This is the load-bearing part of a drive tray's handle, which also forces the drive's connector home and apart. The datum is its upright hinge pin, 2.5 mm thick, with the handle shut: x right, y rearward, heights from the middle. Steel feet hold the pin, with inner faces at ±10.75. The bay wall begins at x = 7.3. Seated, its front edge is at y = -6.1 and a cutout in it starts at y = -2. Closing must draw the tray in by more than 3 mm, and opening must push it out by as much. The bay puts up to 140 N on each of two contact points. A latch hook holds the free end at x = -65, with its face at y = -5.5. The handle opens 50° and stops on steel edges at y = -3.7, x = 3.5 to 6.3. Pressed 0.4° past shut, it stops on the tray's steel channel, whose front edges are at y = -2.7. The opening is 27.2 mm high, a plastic face goes in between, held by two 1.6 mm pegs at x = -63.4, 8.6 above and below the middle, and by an M1.6 screw at x = -6.6, and 200,000 are needed yearly.

Two claws, about 2.2 mm thick, reach 9 mm from the pin's axis and end in round tips. Over the last 37° they draw the tray in by 5 mm. At a claw's root, 140 N x 5.1 mm gives about 53 MPa: too much for a common plastic, easy for zinc. Die casting also yields both plates, hubs, claws and lip in one piece, which is then drilled and nickel plated.

Two plates, 26.8 mm apart over their outsides, take the plastic face between them. Near the pin their heel pushes on the wall's front edge and moves the tray out by 3.5 mm. Flat shoulders beside it meet the steel edges at 50°.

A bar about 2.8 mm thick joins the plates at the hinge, and a lip joins them at the free end. The lip's edge is bevelled to a 0.4 mm land, so the hook cannot easily hang on it half closed.

The part in FreeCAD (millimetres):

```python
"""Lever frame, drawn shut. The hinge pin's axis is at x = 45.2, y = -8.3; z = 0 is the middle."""

import FreeCAD as App
import Part
from FreeCAD import Vector
from math import cos, radians, sin, tan

MID = 13.6  # half the opening's height
CHANNEL_H, CHANNEL_D = 12.35, 11  # the tray's steel channel behind the handle: half its height, depth
SHEET = 0.8
DRAFT, PLAY = 1, 0.2
DRIVE_ROOM = 102
SEAT_H = 0.5
INSIDE = DRIVE_ROOM / 2 + SEAT_H  # half the width between the tray's steel sides
FOOT_H = CHANNEL_H - SHEET
RIVET_HOLE = 1.8
RIVET_SINK = 2.8
EAR_FRONT = -12
FACE = -20
BEZEL_H = 13.4
SLANT = 30
CATCH_H = 5.6
LIP_X = -19.8
LIP_FRONT = -13.8
LIP_BACK = -12
LIP_LAND = 0.4
PIVOT_X, PIVOT_Y, OPEN, OVER = 45.2, -8.3, 50, 0.4
PIN_D = 2.5
PIN_PLAY = 0.1
LEVER_LEFT, PLATE_T, STOP_PAD = -25.5, 1.9, (-9, -5)
LEVER_RIGHT, HEEL = 45.7, (49.1, -17)
MARKS, MARK_D, MARK_DEPTH = [(-18.5, -15.7), (39, -15.7)], 5.6, 0.25
BAR_LEFT, LIP_RIGHT = 30.8, -15.5
CLAW_Z = 5.6
CLAW_T = 2.4
CLAW_TIP = (PIVOT_X + 8.2, PIVOT_Y - 1.3)
CLAW_TIP_R = 0.7
PAD_X = 38.6
BODY_PEGS = [(-18.2, -8.6), (-18.2, 8.6)]


def shut(x, y):
    """Where a point of the open lever lies when the lever is shut."""
    dx, dy, turn = x - PIVOT_X, y - PIVOT_Y, radians(OPEN)
    return PIVOT_X + dx * cos(turn) + dy * sin(turn), PIVOT_Y - dx * sin(turn) + dy * cos(turn)


def slant(x, y):
    """The point at depth y on the slanted seam that starts at x on the face."""
    return x + (y - FACE) * tan(radians(SLANT)), y


def prism(corners, along):
    """The polygon with the given corners, extruded along a vector."""
    points = [Vector(*corner) for corner in corners]
    return Part.Face(Part.makePolygon([*points, points[0]])).extrude(along)


def nearest(body, x, y, z):
    """The edge whose middle is nearest to a point."""
    return min(body.Edges, key=lambda edge: edge.CenterOfMass.distanceToPoint(Vector(x, y, z)))


def rounded(body, radius, *corners):
    """Round the upright edges of a plate of height BEZEL_H at the given corners."""
    return body.makeFillet(radius, [nearest(body, x, y, BEZEL_H / 2) for x, y in corners])


SHOULDER_IN, SHOULDER_BAR, SHOULDER_OUT = (shut(x, EAR_FRONT) for x in (PIVOT_X + 1.2, PIVOT_X + 4.8, INSIDE + SHEET))
BAR_FRONT, BAR_BACK = SHOULDER_BAR[1], SHOULDER_IN[1]
STOP_Y = -CHANNEL_D - (PIVOT_X - STOP_PAD[0]) * tan(radians(OVER))
PLATE_BACK = [(LEVER_LEFT, FACE), slant(LEVER_LEFT, LIP_BACK), (STOP_PAD[0] - 0.8, LIP_BACK), *[(x, STOP_Y) for x in STOP_PAD], (STOP_PAD[1] + 1, BAR_BACK),
              SHOULDER_IN, SHOULDER_OUT, HEEL]
LIP_BEVEL, LIP_BEVEL_H = [(LIP_X, LIP_FRONT + LIP_LAND), (LIP_X + 0.8, LIP_BACK), (LIP_X, LIP_BACK)], CATCH_H + 0.8
HUB_CORNER = (PIVOT_X + 3.1, PIVOT_Y - 3.2)
PLATE_Z = BEZEL_H - PLATE_T


def wedge(y, z0, z1):
    """A slab that starts at depth y and thins toward the rear by the draft."""
    inset = -y * tan(radians(DRAFT))
    x = -2 * INSIDE
    return prism([(x, y, z0), (x, 0, z0 + inset), (x, 0, z1 - inset), (x, y, z1)], Vector(4 * INSIDE, 0, 0))


def claw():
    """Behind its round tip the claw's front is hollow, clear of the cutout's corner."""
    x, y = CLAW_TIP
    hollow = (x - 1.3, y + 0.2)
    back = [(x + 0.2, y + 2.9), (PIVOT_X + 5.5, PIVOT_Y + 2.8)]
    slope = CLAW_TIP_R * cos(radians(45))
    pivot = Vector(PIVOT_X, PIVOT_Y, 0)
    tip_start = Vector(x - slope, y - slope, 0)
    tip_end = Vector(x + CLAW_TIP_R * cos(radians(10)), y + CLAW_TIP_R * sin(radians(10)), 0)
    front = Part.makePolygon([pivot, Vector(*HUB_CORNER), Vector(*hollow), tip_start])
    tip = Part.Arc(tip_start, Vector(x + slope, y - slope, 0), tip_end).toShape()
    rear = Part.makePolygon([tip_end, *[Vector(*p) for p in back], Vector(PIVOT_X + 1, PIVOT_Y + 2.9, 0), pivot])
    body = Part.Face(Part.Wire([*front.Edges, tip, *rear.Edges])).extrude(Vector(0, 0, BEZEL_H))
    return rounded(rounded(body, 0.8, hollow), 2, *back)


def hub():
    back = [(PIVOT_X + 3.1, PIVOT_Y + 3.1), (PIVOT_X - 3.1, PIVOT_Y + 3.1)]
    body = prism([(PIVOT_X - 3.5, BAR_FRONT), SHOULDER_BAR, HUB_CORNER, *back], Vector(0, 0, BEZEL_H))
    return rounded(body, 2.9, *back)


drilled = True

frame = prism([*PLATE_BACK, (LEVER_RIGHT, FACE)], Vector(0, 0, BEZEL_H))
frame = frame.makeChamfer(0.3, [nearest(frame, (LEVER_LEFT + LEVER_RIGHT) / 2, FACE, BEZEL_H)])
frame = frame.cut(wedge(FACE, -PLATE_Z, PLATE_Z + 0.15))
for x, y in MARKS:
    bottom = Vector(x, y, BEZEL_H - MARK_DEPTH)
    ring = Part.makeCylinder(MARK_D / 2, MARK_DEPTH, bottom)
    ring = ring.cut(Part.makeCylinder(MARK_D / 2 - 0.6, MARK_DEPTH, bottom))
    frame = frame.cut(ring)

# the bar that joins the plates at the hinge
bar = prism(
    [(BAR_LEFT + PLAY, BAR_FRONT), SHOULDER_BAR, SHOULDER_IN, (BAR_LEFT, BAR_BACK)],
    Vector(0, 0, BEZEL_H - 1),
)
frame = frame.fuse(bar).removeSplitter()
frame = frame.makeFillet(0.3, [nearest(frame, PAD_X, BAR_FRONT, PLATE_Z)])

# the lip that the catch holds
wide = slant(LEVER_LEFT, LIP_BACK)[0]
lip = [(LIP_X, 0), (LIP_RIGHT, 0), (LIP_RIGHT, BEZEL_H - 1), (wide, BEZEL_H - 1), (wide, CATCH_H + 2), (LIP_X, CATCH_H + 1)]
frame = frame.fuse(prism([(x, LIP_BACK, z) for x, z in lip], Vector(0, LIP_FRONT - LIP_BACK, 0)))
frame = frame.cut(prism(LIP_BEVEL, Vector(0, 0, LIP_BEVEL_H)))

for body, top in (hub(), FOOT_H - SHEET - 0.05), (claw(), CLAW_Z + CLAW_T):
    frame = frame.fuse(body.common(wedge(BAR_FRONT, CLAW_Z, top)))

frame = frame.removeSplitter()
frame = frame.fuse(frame.mirror(Vector(0, 0, 0), Vector(0, 0, 1))).removeSplitter()
for x, z in BODY_PEGS:
    top, down = Vector(x, LIP_BACK, z), Vector(0, -1, 0)
    frame = frame.cut(Part.makeCylinder(RIVET_HOLE / 2, LIP_BACK - LIP_FRONT, top, down))
    frame = frame.cut(Part.makeCone(RIVET_SINK / 2, 0, RIVET_SINK / 2, top, down))
if drilled:
    frame = frame.cut(Part.makeCylinder((PIN_D + PIN_PLAY) / 2, 2 * MID, Vector(PIVOT_X, PIVOT_Y, -MID)))
    frame = frame.cut(Part.makeCylinder(1.6 / 2, 10, Vector(PAD_X, BAR_FRONT - 5, 0), Vector(0, 1, 0)))  # M1.6

result = frame
Part.show(result)
```
